- Part of a fog nozzle. It guides a sliding outer sleeve and seats a return spring. No pressurised water reaches it.
- Places count from the front face of the nozzle body, plus forward.
- Body: M42 × 1.5 female thread, 9.5 mm deep, then clearance to 12.5 mm.
- Sleeve: PTFE-lined, 46.1 mm bore. Its rear end moves between +1 and +20.
- Inside, a 34 mm tube slides lengthwise. Its 46 mm flange rests with its back at +51.5, goes back 7 mm in use and should be stopped soon after.
- Spring on that flange: 41 mm outside, 42 mm long as fitted.
- The sleeve is pushed 50 mm off the axis, with up to 1.2 kN.
- Spray and grit outside. 400 a year.

The sleeve needs a smooth, hard track, so the barrel is 6061 turned to 46 mm and hard anodised. Thread and track come from one chucking, to share an axis.

It ends at +44. The flange, resting at +51.5, thus lands on the barrel's rim after 7.5 mm, just past its working stroke. The spring's length puts its seat at +9.5. From there a 42 mm pocket runs forward, which leaves 2 mm of wall, and behind it a 35 mm bore clears the tube.

The off-centre push bends the barrel with 1.2 kN × 50 mm = 60 N m. The weakest place is the thread's run-out, 39 mm outside and 35 mm inside: 60 N m on 2,050 mm³ is 29 MPa, little for 6061-T6.

Six 5 mm holes, evenly spaced round it at +13, take a pin spanner. They break through into the pocket and drain the spray that gets in. A single hole can't be relied on for that: the thread decides where round the barrel it ends up, and with the hole on top and the nozzle raised 30°, the pocket can hold water 17 mm deep. Of six, one always lies within 30° of the bottom, and leaves less than 3 mm. The sleeve covers them all in its rear positions, so the pocket drains only when the sleeve is forward. They leave 2,280 mm³ against bending, still more than the run-out has. They are deburred before anodising, since the sleeve's PTFE slides over them.

The part in FreeCAD (millimetres):

```python
"""Barrel. Guides the outer sleeve and seats the return spring. z runs forward; the body's front face, the brief's zero, is at z = 207."""

import math

import FreeCAD as App
import Part
from FreeCAD import Vector

GROOVE_W = 3
GROOVE_DROP = 3
TAIL_D = 42
FRONT_BODY = (141, 207)
BARREL_D, BARREL = 46, (195, 251)
CONE_D = 34
CONE_FLANGE = (258.5, 261)
FLUSH_SPRING = dict(wire=2.5, outer=41, active_coils=4, free_length=85, fitted_length=42)
SPANNER_D = 5
BARREL_SPANNER = (315, 220)


def polar(r, angle):
    return r * math.cos(math.radians(angle)), r * math.sin(math.radians(angle))


def section(outside, inside):
    """Half section of a turned piece. Both contours run from the low end to the high one."""
    points = [Vector(d / 2, 0, z) for d, z in outside + inside[::-1]]
    return Part.Face(Part.makePolygon(points + points[:1]))


def turned(outside, inside):
    return section(outside, inside).revolve(Vector(0, 0, 0), Vector(0, 0, 1), 360)


def groove(d, z, drop=GROOVE_DROP):
    """An O-ring's groove or a thread's run-out in a diameter d, from z on."""
    return turned([(d + 1, z), (d + 1, z + GROOVE_W)], [(d - drop, z), (d - drop, z + GROOVE_W)])


def spanner_hole(d, angle, z, depth=3):
    start = Vector(*polar(d / 2 + 0.5, angle), z)
    return Part.makeCylinder(SPANNER_D / 2, depth + 0.5, start, Vector(*polar(-1, angle), 0))


FLUSH_SEAT, FLUSH_POCKET = CONE_FLANGE[0] - FLUSH_SPRING["fitted_length"], FLUSH_SPRING["outer"] + 1

# Corners (diameter, z), chamfers included
BARREL_OUT = [
    (TAIL_D - 2, BARREL[0]),
    (TAIL_D, BARREL[0] + 1),
    (TAIL_D, FRONT_BODY[1]),
    (BARREL_D, FRONT_BODY[1]),
    (BARREL_D, BARREL[1] - 0.5),
    (BARREL_D - 1, BARREL[1]),
]
BARREL_IN = [
    (CONE_D + 1, BARREL[0]),
    (CONE_D + 1, FLUSH_SEAT - 0.3),
    (CONE_D + 1.6, FLUSH_SEAT),
    (FLUSH_POCKET, FLUSH_SEAT),
    (FLUSH_POCKET, BARREL[1] - 0.5),
    (FLUSH_POCKET + 1, BARREL[1]),
]
BARREL_HOLES = [spanner_hole(BARREL_D, BARREL_SPANNER[0] + k * 60, BARREL_SPANNER[1]) for k in range(6)]   # one is always near the bottom, to drain the pocket

barrel = turned(BARREL_OUT, BARREL_IN)
barrel = barrel.cut(groove(TAIL_D, FRONT_BODY[1] - GROOVE_W))
for hole in BARREL_HOLES:
    barrel = barrel.cut(hole)

result = barrel.removeSplitter()
Part.show(result)
```
